Each of a quadcopter's four motors stands on an arm that crashes will break, so one spare must fit any corner, turned over at two of them; that makes 1,200 a year at a cost of a few euros. Take the root screw as datum and x toward the motor: M2 screws at (0, 0) and (16.8, -30.0) mm clamp the arm between 2 mm plates, the motor's axis is at (55.6, 0) with four M2 threads on a 9 mm circle at 45 degrees to the beam, an 18.8 mm bell and a shaft end needing a 4.5 mm opening, and three 1.3 mm wires run back side by side on top. Two screws clamp the motor to the arm; a third, lightly tightened into the motor, holds a printed guard round the arm's tip. The four arms meet at the craft's centre, (-24.26, -2.95), each within its own quadrant, whose sides lie along and across the craft with the beam at 52.3 degrees to its length, and a 3.5 mm screw head stands at (-6.5, -5.0). The motor lifts with 5 N and twists with 0.03 N m.

One spare for all corners means flat faces and plain holes, so the arm can be turned over. Phenolic laminate, 3.5 mm thick, drilled and routed, keeps it cheap.

The beam is 6 mm wide, enough for three wires side by side. At the root hole 3.8 mm of width is left: 5 x 55.6 / (3.8 x 3.5² / 6) = 36 MPa, even without help from the strut, against about 100 MPa for the laminate. The strut runs to the second screw and braces the beam against blows from front or rear. A hard crash will still break the arm.

The root reaches the craft's centre but for 0.05 mm to each side of its quadrant, 0.1 mm between neighbours, so an inward blow passes to the other arms. A 2 mm radius hollow clears the screw head.

Two motor screws, 9 mm apart, are enough for 0.03 N m, which puts 3.3 N on each. The third hole is for the guard's screw, and the fourth corner is cut away. Two horns reach 17.5 mm from the axis, 8 mm beyond the bell, and shield it from knocks.

The part in build123d (millimetres):

```python
"""Arm. About its root screw, with the beam along x, as the sheet's fibres run."""

import math
from build123d import *

M2_CLEAR = 2.2
ARM_T = 3.5
MOTOR_X, MOTOR_Y = 46.5, 65
MID_X, MID_Y = 12.5, 21  # screws through the arms' beams
END_X, END_Y = 46.5, 16  # screws through the arms' struts
LOBE_R = 3.2
BAY_X = 25.25
BAY_WIDE = 25.5
BEAM_W, STRUT_R, ROOT_GAP = 6, 2.9, 0.05
BEAM_ANGLE = math.degrees(math.atan2(MOTOR_Y - MID_Y, MOTOR_X - MID_X))
BEAM_L = math.hypot(MOTOR_X - MID_X, MOTOR_Y - MID_Y)
HORN_REACH, HORN_R = 10.4, 2.8  # the two horns of an arm's tip, along and across the beam
MOTOR_PCD, SHAFT_OPENING = 9, 4.5  # standard M2 motor mount, 9 mm
MOTOR_SCREWS, GUARD_SCREW = (-135, 45), -45  # from the beam's direction


def polar(r, angle, x=0, y=0):
    return x + r * math.cos(math.radians(angle)), y + r * math.sin(math.radians(angle))


def from_root(x, y):
    """A point given from the craft's centre, as measured from the rear right arm's root screw with x along the beam."""
    return polar(math.hypot(x - MID_X, y - MID_Y), math.degrees(math.atan2(y - MID_Y, x - MID_X)) - BEAM_ANGLE)


def contour(circles):
    """An outline of lines and arcs drawn anticlockwise round circles (x, y, r); a negative r is a hollow, 0 a corner."""
    runs = []
    for (x0, y0, r0), (x1, y1, r1) in zip(circles, circles[1:] + circles[:1]):
        heading = math.degrees(math.atan2(y1 - y0, x1 - x0) - math.asin((r1 - r0) / math.hypot(x1 - x0, y1 - y0)))
        runs.append((polar(r0, heading - 90, x0, y0), polar(r1, heading - 90, x1, y1), heading, r1))
    with BuildSketch() as sketch:
        with BuildLine():
            for (start, end, heading, r), following in zip(runs, runs[1:] + runs[:1]):
                Line(start, end)
                if r:
                    TangentArc(end, following[0], tangent=polar(1, heading))
        make_face()
    return sketch.sketch


def tip_circles(grow=0):
    """The two-horned tip of the rear right arm, about the motor's axis with x along the beam."""
    lug = polar(MOTOR_PCD / 2, MOTOR_SCREWS[0])
    circles = [(-8, -BEAM_W / 2 - 1.8, -1.8), (*lug, LOBE_R), (-1, -7.9, -1.8), (HORN_REACH, -HORN_REACH, HORN_R), (8.8, 0, -1.8),
               (HORN_REACH, HORN_REACH, HORN_R), (-6.3, BEAM_W / 2 + 4, -4)]
    return [(s, t, r + grow) for s, t, r in circles]


root = [(ROOT_GAP, 6.3, 0), (ROOT_GAP, ROOT_GAP, 0), (2, ROOT_GAP, 0), (BAY_X - BAY_WIDE / 2, BAY_WIDE / 2, -2)]  # the four roots butt at the centre
strut_end = from_root(END_X, END_Y)
strut = [(23, -BEAM_W / 2 - 1.2, -1.2), (*strut_end, STRUT_R), (34.2, -BEAM_W / 2 - 7, -7)]
tip = [(BEAM_L + s, t, r) for s, t, r in tip_circles()]
with BuildPart() as arm:
    extrude(contour([*[(*from_root(x, y), r) for x, y, r in root], *strut, *tip, (0, 0, BEAM_W / 2)]), amount=ARM_T)
    with Locations((0, 0), strut_end, *[polar(MOTOR_PCD / 2, a, BEAM_L) for a in (*MOTOR_SCREWS, GUARD_SCREW)]):
        Hole(M2_CLEAR / 2)
    with Locations((BEAM_L, 0)):
        Hole(SHAFT_OPENING / 2)

result = arm.part
```
